This housing hangs under a toy drone's hub, whose underside is at z = 14.1 mm above the feet, and carries the battery and two floor sensors through falls from 1.5 m; 300,000 a year. It is moulded in black and gets a red metallic coat. The hub has 3.7 mm holes on the diagonals, 20.5 mm from the centre, for 1.4 mm screws from below; a 2.6 × 1.8 mm button comes out on +X at z = 14.25 mm, its 4.2 mm wide flange reaching down to z = 12.25 mm and out to x = 15.4 mm at rest, and a micro-USB socket on −X at z = 14 mm. In axes turned −15° about the centre line, the cell (18 × 22.5 × 6.7 mm, with a 13 × 4 × 3.3 mm board at its −Y end and 0.5 mm foam above and below, the lower piece glued to cell and pod) is centred on (0.35, 1.35), a soft 5 mm emitter tube looks down at (12.8, 0) with its collar stopping at z = 7.7 mm and a 1.2 mm wide lug on its +Y side, 1 mm further down, that keeps its slanted mouth the right way round, and a receiver with a 4 mm lens looks down at (−12.6, −2.1, 9.3), where no light may reach it straight from the tube.

Everything goes in from above, so the pod is an open ABS bowl, 34.2 mm across, with a 0.95 mm wall and a 0.9 mm floor. Its underside is 5 mm above the feet. The openings for button and charging plug are notches in the upper edge, which lets the mould open straight.

Low ribs hold the cell with 0.15 mm of play a side. The emitter tube is gripped in a 4.8 mm bore. The receiver sits on top of a well about 4.3 mm wide, which rises from the floor to z = 9.3 mm and hides its lens from the tube's light. The well is kept bare of the metallic coat, which would mirror stray light up to the lens.

Four ears, 1 mm thick, reach out to the screws. On each stands a 3.5 mm spigot with three small crush ribs on a 3.78 mm circle. They bite in the 3.7 mm holes and hold the loaded pod on the hub until the screws are driven. A short rib inside the wall on +X stops the button on its way out.

The part in build123d (millimetres):

```python
"""Belly pod."""

import functools
import math
from build123d import *

WALL = 0.9
DRAFT = 1
DECK_Z = 20  # top of the hub
SLEEVE_D = 5
SLEEVE_GRIP = 0.2  # of the seat on the sleeve, and of the sleeve on its emitter
HUB_FLAT = 17.4
HUB_Z = 14.1
HUB_WALL = 1.2  # of the hub's floor
HUB_SCREW_R = 20.5
POD_D, POD_Z = 34.2, 5
POD_EDGE = 1.3
POD_WALL = 0.95  # of its round side
POD_TURN = -15  # of the cell and the floor sensors
EAR_W, EAR_T = 4.8, 1
SPIGOT_D, SPIGOT_H, SPIGOT_PLAY = 3.5, 0.8, 0.2
SPIGOT_GRIP = 0.08  # of three crush ribs on each spigot, which hold the pod on until the screws are in
EYE_R = 12.8  # floor emitter from the centre line
HOOD_SEAT_Z = 7.7
LUG_W, LUG_H = 1.2, 1  # clocks the slanted sleeve
RECEIVER = (5, 6.95, 2.8)  # Minicast package
RECEIVER_AT = (-12.6, -2.1, 9.3)  # middle of its lens; it lies up a bare black well, out of sight of the floor emitter's sleeve
EYE_WELL_D = 4.3
CELL, CELL_AT = (18, 22.5, 6.7), (0.35, 1.35)  # the pouch and its middle
CELL_PLAY = 0.15
CELL_BOARD = (13, 4, 3.3)  # protection board, taped on the pouch's terrace
BOARD_Z = HUB_Z + HUB_WALL
PORT_W, PORT_Z = 8.4, (BOARD_Z - 3, BOARD_Z + 0.3)
SWITCH = (2.9, 3.5, 1.35)
SWITCH_X = 12.1
PLUNGER_L = 0.65
BUTTON_W = 2.6
BUTTON_H = 1.8
BUTTON_FLANGE = (0.9, 4.2, 2.9)
BUTTON_PLAY = 0.15
BUTTON_GAP = 0.3  # idle stroke, so that no tolerance holds the switch down
CLEAR_D = 1.6
ON_FLOOR = (Align.CENTER, Align.CENTER, Align.MIN)
FROM_X = (Align.MIN, Align.CENTER)
POD_FLOOR_Z = POD_Z + 0.9
BUTTON_X = SWITCH_X + SWITCH[0] / 2 + PLUNGER_L + BUTTON_GAP
BUTTON_Z = BOARD_Z - BUTTON_PLAY - BUTTON_H / 2
POD = Rot(0, 0, POD_TURN)


def polar(radius, angle):
    return radius * math.cos(math.radians(angle)), radius * math.sin(math.radians(angle))


def taper(d, z0, z1, angle=DRAFT):
    """A round boss or core pin, d across at z0 and narrowing towards z1."""
    tip = d / 2 - abs(z1 - z0) * math.tan(math.radians(angle))
    with BuildPart() as pin:
        with BuildSketch(Plane.XZ):
            Polygon((0, z0), (d / 2, z0), (tip, z1), (0, z1), align=None)
        revolve(axis=Axis.Z)
    return pin.part


def port():
    """The opening for the charging plug, on -X."""
    with BuildPart() as opening:
        with BuildSketch(Plane.YZ.offset(-HUB_FLAT - 1)):
            with Locations((0, sum(PORT_Z) / 2)):
                RectangleRounded(PORT_W, PORT_Z[1] - PORT_Z[0], 0.6)
        extrude(amount=4)
    return opening.part


def button_notch():
    """The button's guide on +X, half in the pod and half in the hub."""
    low, high = BUTTON_Z - BUTTON_H / 2 - BUTTON_PLAY, BOARD_Z + 0.1
    with BuildPart() as notch:
        with BuildSketch(Plane.YZ.offset(BUTTON_X)) as outline:
            with Locations((0, (low + high) / 2)):
                Rectangle(BUTTON_W + 2 * BUTTON_PLAY + 0.1, high - low)
            fillet(outline.vertices().group_by(Axis.Y)[0], 0.6)
        extrude(amount=4)
    return notch.part


def pod_body(depth):
    """The pod's bowl, less depth."""
    bottom = POD_FLOOR_Z if depth else POD_Z
    with BuildPart() as bowl:
        add(taper(POD_D - 2 * depth, HUB_Z, bottom))
        fillet(bowl.edges().group_by(Axis.Z)[0], POD_EDGE - depth)
    return bowl.part


def spigot():
    """On an ear, about its screw."""
    with BuildPart() as rib:
        with BuildSketch(Plane.XZ):
            crest = (SPIGOT_D + SPIGOT_PLAY + SPIGOT_GRIP) / 2
            Polygon((CLEAR_D / 2, 0), (crest, 0), (crest, SPIGOT_H - 0.25), (SPIGOT_D / 2 - 0.1, SPIGOT_H), (CLEAR_D / 2, SPIGOT_H), align=None)
        extrude(amount=0.2, both=True)
    with BuildPart() as pin:
        with BuildSketch():
            Circle(SPIGOT_D / 2)
        extrude(amount=SPIGOT_H, taper=2)
        with PolarLocations(0, 3):
            add(rib.part)
    return pin.part


def pod_fittings():
    """Along the cell: its ribs, the floor sleeve's seat, and the receiver's well with a wall towards the cell."""
    floor, (x, y, z) = Plane.XY.offset(POD_FLOOR_Z - 0.2), RECEIVER_AT
    left, right = (CELL_AT[0] + side * (CELL[0] / 2 + CELL_PLAY) for side in (-1, 1))
    back, front = CELL_AT[1] + CELL[1] / 2 + CELL_PLAY, CELL_AT[1] - CELL[1] / 2 - CELL_BOARD[1] - CELL_PLAY
    with BuildPart() as fittings:
        with BuildSketch(floor):
            with Locations((EYE_R, 0)):
                Circle(SLEEVE_D / 2 + WALL)
                Rectangle(SLEEVE_D, SLEEVE_D, align=FROM_X)
            split(bisect_by=Plane.YZ.offset(right))
            with Locations(*[(at, side * 7.5) for at in (left - WALL / 2, right + WALL / 2) for side in (-1, 1)]):
                Rectangle(WALL, 2.5)
            with Locations((CELL_AT[0], back + WALL / 2), (CELL_AT[0], front - WALL / 2)):
                Rectangle(3, WALL)
        extrude(amount=HOOD_SEAT_Z - POD_FLOOR_Z + 0.2)
        with Locations((EYE_R, SLEEVE_D / 2, HOOD_SEAT_Z - LUG_H - 0.1)):
            Box(LUG_W + 0.1, 3, 2, align=ON_FLOOR, mode=Mode.SUBTRACT)
        with BuildSketch(floor):
            with Locations((x, y)):
                Circle((EYE_WELL_D + 0.1) / 2 + WALL)
                Rectangle(2 * (left - x), EYE_WELL_D - 1)
        extrude(amount=z - POD_FLOOR_Z + 0.2, taper=0.6)
        with BuildSketch(Plane.XY.offset(z)):
            with Locations((x + RECEIVER[0] / 2 + 0.15, y)):
                Rectangle(left - x - RECEIVER[0] / 2 - 0.2, EYE_WELL_D - 1.1, align=FROM_X)
        extrude(amount=RECEIVER[2] / 2)
    return fittings.part


def eye_well():
    """Up through the floor to the receiver's lens."""
    return POD * Pos(RECEIVER_AT[:2]) * taper(EYE_WELL_D + 0.1, POD_Z, RECEIVER_AT[2], 0.6)


@functools.cache
def make_belly_pod():
    bowl, room, inside, notches, pin = pod_body(0), pod_body(POD_WALL), pod_body(POD_WALL / 2), [port(), button_notch()], spigot()
    along_cell, receiver_well = POD * pod_fittings(), eye_well()
    with BuildPart() as fittings:
        add(along_cell)
        with BuildSketch(Plane.XZ):
            stop = BUTTON_X + BUTTON_FLANGE[0]
            Polygon((stop, HUB_Z), (stop, BUTTON_Z - 2), (stop - 0.15, POD_FLOOR_Z - 0.2), (POD_D / 2, POD_FLOOR_Z - 0.2), (POD_D / 2, HUB_Z), align=None)
        extrude(amount=WALL / 2, both=True)
        add(inside, mode=Mode.INTERSECT)
    with BuildPart() as pod:
        add(bowl)
        with BuildSketch(Plane.XY.offset(HUB_Z - EAR_T)):
            with PolarLocations(HUB_SCREW_R - EAR_W / 2, 4, 45):
                SlotCenterToCenter(EAR_W, EAR_W)
        extrude(amount=EAR_T)
        with Locations((0, 0, HUB_Z)), PolarLocations(HUB_SCREW_R, 4, 45):
            add(pin)
        add(room, mode=Mode.SUBTRACT)
        add(fittings.part)
        add([*notches, receiver_well], mode=Mode.SUBTRACT)
        with BuildSketch(Plane.XY.offset(POD_Z)):
            with Locations(polar(EYE_R, POD_TURN)):
                Circle((SLEEVE_D - SLEEVE_GRIP) / 2)
        extrude(amount=HOOD_SEAT_Z - POD_Z, mode=Mode.SUBTRACT)
        with PolarLocations(HUB_SCREW_R, 4, 45):
            Cylinder(CLEAR_D / 2, DECK_Z, align=ON_FLOOR, mode=Mode.SUBTRACT)
    return pod.part


result = make_belly_pod()
```
